- Joins a scraper conveyor's chain sprocket to its shaft.
- Datum: the sprocket's mounting face, square to the shaft.
- Shaft 100 mm, gripped by a bought keyless clamp: outside diameter 145 mm, length 112 mm, rated 28 kN m. It presses outward on the hub.
- Sprocket: 30 mm thick, centre hole 182 mm, twelve 18 mm holes on a 115 mm radius. Grain windows begin 190 mm from the axis and must stay open.
- Load: 24 kN m when the torque limiter slips, with 52 kN of chain pull.
- Must come off the shaft for a new sprocket. Grain dust all round.
- 24 a year.

The clamp decides the material. To pass 28 kN m at a friction of 0.12 it must grip the 100 mm shaft, where the lever is shortest, and the same force presses on the bore with at least 2 × 28×10⁶ / (0.12 × π × 100 × 145 × 112) = 91 MPa. The thinnest ring round it is the 180 mm spigot, where the hoop stress becomes 91 × (180² + 145²) / (180² - 145²) = 427 MPa. That is beyond yield for plain C45, so the hub is 42CrMo4, quenched and tempered, which yields near 500 MPa at this size.

Behind the flange the boss is 205 mm, a 30 mm wall. Spigot and boss make 120 mm of bore, which covers the clamp with 4 mm at each end. The spigot stands 20 mm into the 30 mm sprocket and locates it to 1 mm.

The 270 mm flange stays clear of the grain windows. Twelve M16 threads take 24,000 / 0.115 / 12 = 17.4 kN each from the torque. The chain pull adds 52 / 12 = 4.3 kN, so the worst placed takes 21.7 kN. All faces are round, so it is turned, then drilled and tapped.

The part in build123d (millimetres):

```python
"""Sprocket hub."""

from collections import namedtuple
from math import cos, radians, sin
from build123d import *

Key = namedtuple("Key", "w h shaft_depth hub_depth length")
Hub = namedtuple("Hub", "bore flange_d flange_t boss_d length spigot_d spigot_h bolt_r thread bolts", defaults=(0, 0, 0, 0, 0))
Lock = namedtuple("Lock", "bore d length screw screws")
KEYS = {60: Key(18, 11, 7, 4.4, 160), 80: Key(22, 14, 9, 5.4, 160), 90: Key(25, 14, 9, 5.4, 140), 100: Key(28, 16, 10, 6.4, 320)}  # parallel keys DIN 6885 A, by bore; this hub's bore is not among them, so it gets no keyway or set screw
SPROCKET_LOCK = Lock(100, 145, 112, 14, 10)
SET_SCREW_D = 12
LEAD_IN = 1
SPROCKET_HUB = Hub(SPROCKET_LOCK.d, 270, 25, 205, 100, 180, 20, 115, 16, 12)
STANDING = (Align.CENTER, Align.CENTER, Align.MIN)
HANGING = (Align.CENTER, Align.CENTER, Align.MAX)


def polar(r, angle):
    return r * cos(radians(angle)), r * sin(radians(angle))


def circle_of(r, count, start=0):
    return [polar(r, start + 360 * k / count) for k in range(count)]


def holes(d, points):
    """Through holes along z in the open part."""
    with Locations(*points):
        Hole(d / 2)


def keyway(bore):
    """A keyway through the bore of the open part, toward +x."""
    key = KEYS[bore]
    Box(bore / 2 + key.hub_depth, key.w, 1000, align=(Align.MIN, Align.CENTER, Align.CENTER), mode=Mode.SUBTRACT)


def hub_bolts(size):
    return circle_of(size.bolt_r, size.bolts, 180 / size.bolts)


def set_screw_seat(size):
    return Pos(0, size.boss_d / 2, -(size.length + size.flange_t) / 2) * Rot(-90, 0, 0)


size = SPROCKET_HUB

with BuildPart() as piece:
    Cylinder(size.flange_d / 2, size.flange_t, align=HANGING)
    Cylinder(size.boss_d / 2, size.length, align=HANGING)
    Cylinder(size.spigot_d / 2, size.spigot_h, align=STANDING)
    Hole(size.bore / 2)
    ends = piece.edges().filter_by(GeomType.CIRCLE).group_by(Axis.Z)
    chamfer(ends[0] + ends[-1], LEAD_IN)
    holes(size.thread, hub_bolts(size))
    if size.bore in KEYS:
        keyway(size.bore)
        with Locations(set_screw_seat(size)):
            Hole(SET_SCREW_D / 2, size.boss_d / 2)

result = piece.part
```
